- A hand-set throttle that balances the exhaust of one furnace tube against three others on a common duct.
- Datum: the exhaust stub's axis, at the duct's flat front face. The stub is horizontal, 50.8 mm outside and 47.8 mm in bore.
- Directly in front of the duct's face, the stub's upper half has a slit 2.5 mm wide.
- The duct's face is 100 mm wide and has an M5 thread 68 mm above the stub's axis.
- It must adjust from nearly open to nearly shut, but never cut off the exhaust. The setting must hold without a tool in place.
- Flow: about 50 m³/h of air with spent process gas and moisture, at 65 Pa of suction in the stub ahead of the slit.
- Needed: 80 a year.

The 65 Pa are measured ahead of the blade; nearly shut, it bears most of the duct's own suction, which is higher. Even 500 Pa would push on it with only 500 Pa × 1,794 mm² = 0.9 N. A flat slide is enough; no shaft or bearing is needed. It is laser cut from 2 mm 316L and electropolished, as it stands in moist exhaust.

The blade slides down the duct's face through the stub's slit, with 0.5 mm of play in thickness. It is 47 mm wide, 0.4 mm less than the bore on each side, and its round end follows the bore.

One M5 screw through a long slot guides and clamps it. The slot is 50 mm long, so the blade moves 45 mm: 22.5 up or down from the middle setting, where its tip lies on the stub's axis. Fully down, the tip still stops 1.4 mm short of the bore's bottom, and the slot's lower end reaches 3.4 mm into the bore's top, so about 5% of the bore always stays open.

At 104 mm overall, the blade reaches 11 mm past the slot.

The model, in OpenSCAD:

```openscad
// Damper.

$fn = 96;

SHEET = 2;
CLEAR_5 = 5.5;
DAMPER_W = 47;
DAMPER_L = 104;
DAMPER_SCREW = 68;
SLOT_L = 50;
eps = 0.01;

// slot along y, centred, with its overall length and width
module slot(length, width) {
    hull()
        for (s = [-1, 1])
            translate([0, s * (length - width) / 2])
                circle(d = width);
}

// slides down the duct's face into the stub; set half open
module blade() {
    difference() {
        translate([0, DAMPER_L / 2, 0])
            linear_extrude(SHEET)
                slot(DAMPER_L, DAMPER_W);
        translate([0, DAMPER_SCREW, -eps])
            linear_extrude(SHEET + 2 * eps)
                slot(SLOT_L, CLEAR_5);
    }
}

blade();
```
